Grippers bolt to a palletizing robot through this part, which hangs under the last reducer and must offer an ISO 9409-1-100-6-M8 face. Measured down from the reducer's output face, which has a 28 mm centring hole 4 mm deep and eight M8 threads on a 48 mm circle, the reducer's standing case ends 10 mm lower and is 128 mm across with a 78 mm opening. The joint carries 100 kg, turns a full turn each way with peaks of 490 N m, and needs a mark for a 4 mm zero-setting blade at the rim; a grease plug in the middle of the output face must stay within reach of a key, and 300 flanges are made a year.

The standard fixes the lower face: 125 mm across, a 63 mm pilot, six M8 threads on a 100 mm circle and an 8 mm dowel hole. What is left is the way up to an output face that lies 10 mm inside a standing case.

A hub of 70 mm passes the 78 mm opening with 4 mm to spare. It makes the part 24 mm high from output face to tool face, and the 13 mm disc clears the case by 1 mm. A 28 mm spigot centres it. If the tool threads and the dowel hole ran right through the disc, a gripper's screw or dowel that went in more than 14 mm would jam against the standing case. So they are blind: the threads are 8 mm deep, and at least 1.2 mm of steel stays above every hole. The gripper's six M8 screws carry 490 / (6 × 0.05) = 1,630 N each by friction, which takes 11 kN of clamping at 0.15; class 8.8 gives 16 kN, and 8 mm of thread in C45 bears that. Screws and dowel may go in 8 mm at most: a longer screw runs out of thread before it clamps and leaves the gripper loose, and a dowel beyond 10 mm holds it off the face. The robot's manual must give that limit beside the flange's dimensions before the first robot is delivered, for whoever fits a gripper never sees the drawing that the flange is made from.

Eight M8 screws carry 490 / (8 × 0.024) = 2,550 N each by friction. At a friction of 0.15 that takes 17 kN of clamping, so they are class 12.9, tightened to about 27 kN; class 8.8 would give only 16 kN and slip. Their heads are sunk in the floor of the 63 mm pilot, so the gripper sits flat. A 20 mm bore lets a key through to the grease plug. I turn it from C45 and drill it from the tool's side; a 4 mm slot in the rim takes the blade.

The model, in build123d:

```python
"""Tool flange. Its tool face lies on z = 0 and the reducer's output face above it, on z = 24.

CARRIER_4_Z and FLANGE_Z give the heights of those two faces from the robot's wrist pivot; only their difference counts here.
"""

import math
from functools import cache
from typing import NamedTuple
from build123d import *

def polar(radius, angle, centre=(0, 0)):
    return (centre[0] + radius * math.cos(math.radians(angle)), centre[1] + radius * math.sin(math.radians(angle)))


LEAD = 0.8  # lead-in of seats and spigots
THREAD_PITCH = {3: 0.5, 4: 0.7, 5: 0.8, 6: 1, 8: 1.25, 10: 1.5, 12: 1.75, 20: 1.5}
CLEARANCE = {3: 3.4, 4: 4.5, 5: 5.5, 6: 6.6, 8: 9, 10: 11, 12: 13.5}
PLAY = 0.04  # off a spigot's diameter
ZERO_SLOT = 4  # a blade that enters both slots of an axis sets its zero


class Reducer(NamedTuple):
    flange: float  # the case's flange, its thickness and its screws
    thick: float
    circle: float
    count: int
    screw: int
    barrel: float
    carrier: float  # the hub that meets the carrier, and the carrier's screws
    carrier_circle: float
    carrier_screw: int
    ratio: float
    pinion: float = 0  # pitch circle of the input gear


REDUCER_4 = Reducer(128, 13, 114, 12, 5, 94, 70, 48, 8, 81, 18)
CARRIER_4_Z = -86
FLANGE_D, FLANGE_Z, FLANGE_THICK, FLANGE_CIRCLE, FLANGE_PILOT = 125, -110, 13, 100, 63  # ISO 9409-1-100-6-M8
TOOL_REACH = 8  # of a gripper's screws and dowel; their holes are blind, to keep them off the reducer's standing case
WAYS = {"+X": (1, 0, 0), "-X": (-1, 0, 0), "+Y": (0, 1, 0), "-Y": (0, -1, 0), "+Z": (0, 0, 1), "-Z": (0, 0, -1)}
CUT = Mode.SUBTRACT


def facing(way, at=(0, 0, 0), turn=0):
    """The place at a point whose Z looks that way; a slanted way is given as a vector."""
    normal = Vector(WAYS.get(way, way))
    across = Vector(0, 1, 0) if abs(normal.X) > 0.5 else Vector(1, 0, 0)
    return Plane(at, across - normal * across.dot(normal), normal).location * Rot(0, 0, turn)


def ring(way, at, circle, count, start=0):
    return [tuple((facing(way, at) * Pos(*polar(circle / 2, start + 360 * k / count))).position) for k in range(count)]


def outline(points, radius=0):
    """A polygon; a corner's third number is its own radius."""
    if sum(a[0] * b[1] - a[1] * b[0] for a, b in zip(points, [*points[1:], points[0]])) < 0:
        points = points[::-1]
    radii = [p[2] if len(p) > 2 else radius for p in points]
    with BuildSketch() as sketch:
        Polygon(*[p[:2] for p in points], align=None)
        for point, r in zip(points, radii):
            if r:
                fillet(sketch.vertices().sort_by_distance((*point[:2], 0))[0], r)
    return sketch.face()


def oval(x, y, length, height):
    with BuildSketch() as sketch, Locations((x, y)):
        SlotOverall(max(length, height), min(length, height), rotation=90 * (height > length))
    return sketch.face()


def prism(place, face, height, taper=0, edge=0):
    """A face raised along the place's Z, with draft and a rounded top edge."""
    with BuildPart() as part:
        extrude(face, amount=height, taper=taper)
        if edge:
            fillet(part.faces().sort_by(Axis.Z)[-1].edges(), edge)
    return place * part.solid()


def spun(profile):
    """A profile of (diameter, z) turned about Z."""
    with BuildPart() as part:
        with BuildSketch(Plane.XZ):
            add(outline([(p[0] / 2, *p[1:]) for p in profile]))
        revolve(axis=Axis.Z)
    return part.solid()


class Slot(NamedTuple):
    """One straight cut of an end mill."""
    name: str
    way: str
    at: tuple
    size: tuple
    depth: float
    stock: float = 1
    turn: float = 0

    def solids(self):
        return [prism(facing(self.way, self.at, self.turn) * Pos(0, 0, -self.depth), oval(0, 0, *self.size), self.depth + self.stock)]


class Holes(NamedTuple):
    """Drilled holes, d to the depth; they may be tapped, reamed, counterbored (diameter, depth) or countersunk."""
    name: str
    way: str
    points: list
    d: float
    depth: float
    tap: int = 0
    thread: float = 0
    ream: bool = False
    bore: tuple = ()
    sink: float = 0
    flat: bool = False
    above: float = 0

    def solids(self):
        wall = [(0, -self.depth - (0 if self.flat else self.d / 2 * math.tan(math.radians(20)))), (self.d, -self.depth)]
        mouth = self.tap or self.d
        if self.tap:
            wall += [(self.d, -self.thread), (self.tap, -self.thread)]
        if self.bore:
            wall += [(mouth, -self.bore[1]), (self.bore[0], -self.bore[1])]
            mouth = self.bore[0]
        if self.sink:
            wall += [(mouth, (mouth - self.sink) / 2), (self.sink, 0)]
            mouth = self.sink
        tool = spun([*wall, (mouth, self.above + 0.01), (0, self.above + 0.01)])
        return [facing(self.way, point) * tool for point in self.points]


def tapped(name, way, points, size, thread):
    return Holes(name, way, points, round(size - THREAD_PITCH[size] + 0.01, 1), thread + 2 * THREAD_PITCH[size], size, thread)


def through(name, way, points, size, depth, **more):
    return Holes(name, way, points, CLEARANCE[size], depth + 1, **more)


def machine(cuts):
    for cut in cuts:
        add(cut.solids(), mode=CUT)


class Turned(NamedTuple):
    """Outside and bore as (diameter, z) from the lower end up, and the holes that follow on the mill."""
    outside: list
    bore: list = []
    holes: list = []


def stepped(start, steps, bore=False):
    """Steps of (diameter, end) with a lead-in on every edge that stands out."""
    sign, points = -1 if bore else 1, []
    for k, (d, end) in enumerate(steps):
        lead = min(LEAD, (end - start) / 3)
        before, after = (k + way not in range(len(steps)) or sign * (d - steps[k + way][0]) > 2.5 * lead for way in (-1, 1))
        if d:
            ramp = 2 * LEAD * (k > 0 and abs(d - steps[k - 1][0]) < LEAD)
            points += [(d - sign * 2 * lead, start), (d, start + lead)] if before else [(d, start + ramp)]
            points += [(d, end - lead), (d - sign * 2 * lead, end)] if after else [(d, end)]
        else:
            points += [(0, start), (0, end)]
        start = end
    return points


def turn(piece):
    inside = piece.bore or [(0, piece.outside[0][1]), (0, piece.outside[-1][1])]
    add(spun([*piece.outside, *inside[::-1]]))
    machine(piece.holes)


FLANGE_HUB = CARRIER_4_Z - FLANGE_Z
TOOL_FLANGE = Turned(stepped(0, [(FLANGE_D, FLANGE_THICK), (REDUCER_4.carrier, FLANGE_HUB), (28 - PLAY, FLANGE_HUB + 3)]), stepped(0, [(FLANGE_PILOT, 6), (20, FLANGE_HUB + 3)], True),
                     [tapped("tool screws", "-Z", ring("-Z", (0, 0, 0), FLANGE_CIRCLE, 6, 30), 8, TOOL_REACH), Holes("tool dowel", "-Z", [(FLANGE_CIRCLE / 2, 0, 0)], 8, TOOL_REACH + 2, ream=True),
                      through("carrier screws", "-Z", ring("-Z", (0, 0, 6), REDUCER_4.carrier_circle, 8), REDUCER_4.carrier_screw, FLANGE_HUB - 6, bore=(14, 8.5)),
                      Slot("zero slot", "-Z", (0, -FLANGE_D / 2, 0), (ZERO_SLOT, 8), FLANGE_THICK + 0.5)])


@cache
def make_tool_flange():
    with BuildPart() as part:
        turn(TOOL_FLANGE)
    return part.part


result = make_tool_flange()
```
